A 60 g model floatplane planes on water and snow, and stands on the floor, on one of these under each of its two float booms. In mm, y aft from the aircraft's nose, z up, x from the boom's centre plane:

- Seat under the boom: a flat ending at y 130, z 13.5 and falling 3° toward the nose; a bend of radius 25; a 33° ramp up to y 51.7, z 17.2; then an arc of radius 38.9, steepening to 77°.
- The boom is about 20 wide. It has tapered sockets, 4.4 across and 3.1 deep, at y 80 and 120, pointing straight up.
- The aircraft stands and runs 7° nose up, with its balance point near y 104.
- Worst load: a 5 g landing on one side, 3 N.
- It must not dig in or hold the water back at take-off.

Needed: 100,000 a year.

The ski must plane at a fixed attitude, and it must also be a stable foot. If the sole were one flat face touching at both ends, it would lie flat on the water at 7° nose up and make no lift. I split it into two faces, each meeting the water at 4°. They end in a step at y 78 and a heel at y 130, 26 mm either side of the balance point, and the aircraft stands on those two edges.

The step is 3.7 mm deep. The ski is 3.1 mm thick behind it and 6.8 mm at it. Step and heel stay sharp so that the water leaves them; the long outer edges are rounded by 1 mm. The front follows the boom's ramp and curls up to an arched tip at z 37, which rides over waves and snow.

It is 30 mm wide, about 5 mm beyond the boom on each side, for planing area. The material is steam-moulded expanded polypropylene, which floats and springs back after a hard landing. Two 4 mm pegs locate it for gluing.

The part in FreeCAD (millimetres):

```python
"""Ski."""

import math
import FreeCAD as App
import Part
from FreeCAD import Vector

STANCE = 7  # it stands and runs so far nose up on its skis, and lifts off at that angle
DRAFT = 1.5
SLOPE = math.tan(math.radians(DRAFT))
SKI_HALF, SKI_THICK, SKI_ROUND = 15.4, 3.1, 1
SKI_STEP, SKI_HEEL = (78, 4), 130
SKI_TRIM = 4  # both faces meet the water at this angle
SKI_LEAN = 0.4  # draft of the step
RAMP = (50, 14.6, 33)  # y and z where the bow's arc leaves the straight ramp, and the ramp's slope
BOW = (42, 77)  # radius and final slope
SKI_BEND = (15, 25)  # from the ramp into the sole, and into the top
SKI_TIP = (26.5, 37)  # height of the tip's corners and of its crown
PEG_D = 4
PEG_H = 3
PEG_TAPER = 5
SKI_PEGS = (80, 120)


def peg(at):
    return Part.makeCone(PEG_D / 2, PEG_D / 2 - PEG_H * math.tan(math.radians(PEG_TAPER)), PEG_H, at)


def heel(above=0.0):
    """The ski's rear edge, which stands on the floor with the step."""
    return Vector(0, SKI_HEEL, SKI_STEP[1] + (SKI_HEEL - SKI_STEP[0]) * math.tan(math.radians(STANCE)) + above)


def ahead(edge, y):
    """The point at y on the planing face that ends in that edge."""
    return Vector(0, y, edge.z - (edge.y - y) * math.tan(math.radians(STANCE - SKI_TRIM)))


def bow(above):
    """Start, middle and end of the bow's arc in the ski's side view, so far above its sole."""
    (y, z, start), (radius, end) = RAMP, BOW

    def spoke(length, angle):
        a = math.radians(angle)
        return Vector(0, length * math.sin(a), length * math.cos(a))

    centre = Vector(0, y, z) + spoke(radius, start)
    return [centre - spoke(radius - above, angle) for angle in (start, (start + end) / 2, end)]


def ski_line(edge, above, bend):
    """The ski's side view from a rear edge forward: planing face, bend, ramp and bow."""
    arc = bow(above)
    ramp, face = math.tan(math.radians(RAMP[2])), math.tan(math.radians(STANCE - SKI_TRIM))
    corner = ahead(edge, arc[0].y + (arc[0].z - ahead(edge, arc[0].y).z) / (ramp + face))
    back = (edge - corner).normalize()
    front = (arc[0] - corner).normalize()
    half = back.getAngle(front) / 2
    reach = bend / math.tan(half)
    bend_start, bend_end = corner + back * reach, corner + front * reach
    bend_middle = corner + (back + front).normalize() * (bend / math.sin(half) - bend)
    return [
        Part.LineSegment(edge, bend_start).toShape(),
        Part.Arc(bend_start, bend_middle, bend_end).toShape(),
        Part.LineSegment(bend_end, arc[0]).toShape(),
        Part.Arc(*arc).toShape(),
    ]


def ski_pegs(x):
    return [peg(Vector(x, y, ahead(heel(SKI_THICK), y).z - 0.3)) for y in SKI_PEGS]


def ski_front():
    """The ski seen from ahead: drafted sides under an arched tip."""
    corner, crown = SKI_TIP
    half = SKI_HALF - SLOPE * (corner + 10)
    foot = half + SLOPE * (corner + 20)
    left, right = Vector(-half, 0, corner), Vector(half, 0, corner)
    sides = Part.makePolygon([left, Vector(-foot, 0, -20), Vector(foot, 0, -20), right])
    arch = Part.Arc(right, Vector(0, 0, crown), left).toShape()
    return Part.Face(Part.Wire(sides.Edges + [arch]))


step, top = Vector(0, *SKI_STEP), heel(SKI_THICK)
outline = ski_line(step, 0, SKI_BEND[0])
outline.append(Part.LineSegment(bow(0)[-1], bow(SKI_THICK)[-1]).toShape())
outline += reversed(ski_line(top, SKI_THICK, SKI_BEND[1]))
outline += Part.makePolygon([top, heel(), ahead(heel(), step.y + SKI_LEAN), step]).Edges
side = Part.Face(Part.Wire(outline))

ski = side.translated(Vector(-2 * SKI_HALF, 0, 0)).extrude(Vector(4 * SKI_HALF, 0, 0))
ski = ski.common(ski_front().extrude(Vector(0, 2 * SKI_HEEL, 0))).Solids[0]
# step and heel stay sharp, so that the water leaves them
ski = ski.makeFillet(SKI_ROUND, [edge for edge in ski.Edges if edge.BoundBox.YLength > 2 * SKI_LEAN])
ski = ski.fuse(ski_pegs(0)).removeSplitter()

result = ski
Part.show(result)
```
